The backbone of a 1200 mm roller-brush head. Datum: the beam's centre.

- End plates, 10 mm thick, close both ends with their inner faces 1232 mm apart. Each is held by two M5 x 25 countersunk screws at heights ±10.
- Three brackets sit on a plane 10 mm behind the centre, at 0 and ±98 mm along. Each has four M5 screws, at heights ±10 and 50 mm apart. These brackets carry the whole head.
- A sheet hood lies on a plane 20 mm above the centre, with M5 screws at ±100, ±290 and ±590.
- Bristles turn 30 mm ahead of the centre. The brush's axis, where its loads reach the end plates, is 100 mm ahead.
- Either end may see 140 N backward when the brush catches, or 140 N downward.
- Bracket positions should be adjustable along the beam.
- Outdoors, in water. Yearly need: 200.

Eighteen screws enter from the rear and the top, and the brackets must be movable. Standard 20 x 40 slotted profile in 6063-T6 provides this without drilling: two slots on each tall side at heights ±10, and one on top for the hood. Slot nuts take the M5 screws anywhere along the length.

It stands with its 40 mm upright, so its faces lie on the bracket and hood planes, and 20 mm stay free to the bristles.

The backward load bends the weak way. From the last bracket screw to the end is 493 mm, and 140 N makes 69 N m. With a second moment of about 13,900 mm⁴ that is 50 MPa, and the end gives by about 6 mm. Downward loads meet a section nearly four times as stiff, which bends by only 1.5 mm. But they act 100 mm ahead, on the brush's axis, and so also twist the beam by 14 N m. With a torsion constant of roughly 6,000 mm⁴ that is 2.5° over the 493 mm, or over 4 mm at the brush. Its end thus sinks by about 6 mm in all, as much as it gives backward. The shear stress is only some 20 MPa.

The only work is sawing to 1232 mm and tapping the two core holes M5 at each end. They are 18 mm deep, for screws that reach in 15 mm.

The part in FreeCAD (millimetres):

```python
"""Beam. The origin is its centre; x points ahead, y up and z along its length."""

import FreeCAD as App
import Part
from FreeCAD import Vector

SIDES = (-1, 1)
BEAM_L = 1232
BEAM_W = 20
BEAM_H = 40
BEAM_Z = 68
BEAM_SLOT, BEAM_LIP, BEAM_DEEP, BEAM_CORE, BEAM_TAP = 5, 1.8, 6.3, 4.2, 18  # 20 x 40 profile, slot 5
BEAM_ROWS = [BEAM_Z + k * BEAM_H / 4 for k in SIDES]


def beam_section():
    """The outline of the 20 x 40 profile and that of its middle void."""
    half = [(BEAM_SLOT / 2, 0), (BEAM_SLOT / 2, BEAM_LIP), (5.5, BEAM_LIP), (5.5, 3.3), (2.5, BEAM_DEEP)]
    slot = [(-u, v) for u, v in half] + half[::-1]
    w, h, outline = BEAM_W / 2, BEAM_H / 2, []
    for s in SIDES:
        outline += [(s * x, s * y) for x, y in [(1 - w, -h), *[(u, v - h) for u, v in slot], (w - 1, -h), (w, 1 - h), *[(w - v, u + k * h / 2) for k in SIDES for u, v in slot], (w, h - 1)]]
    quarter = [(8, 2.8), (6.1, 2.8), (2.7, 6.2)]
    upper = quarter + [(-x, y) for x, y in quarter[::-1]]
    return outline, upper + [(-x, -y) for x, y in upper]


def prism(points):
    """The closed outline through points, drawn out over the beam's length."""
    corners = [Vector(x, y, -BEAM_L / 2) for x, y in points]
    return Part.Face(Part.makePolygon(corners + corners[:1])).extrude(Vector(0, 0, BEAM_L))


outline, void = beam_section()
cores = [(0, z - BEAM_Z) for z in BEAM_ROWS]
beam = prism(outline).cut(prism(void))
for x, y in cores:
    beam = beam.cut(Part.makeCylinder(BEAM_CORE / 2, BEAM_L, Vector(x, y, -BEAM_L / 2)))
for s in SIDES:
    for x, y in cores:
        beam = beam.cut(Part.makeCylinder(2.5, BEAM_TAP, Vector(x, y, s * BEAM_L / 2), Vector(0, 0, -s)))

result = beam
Part.show(result)
```
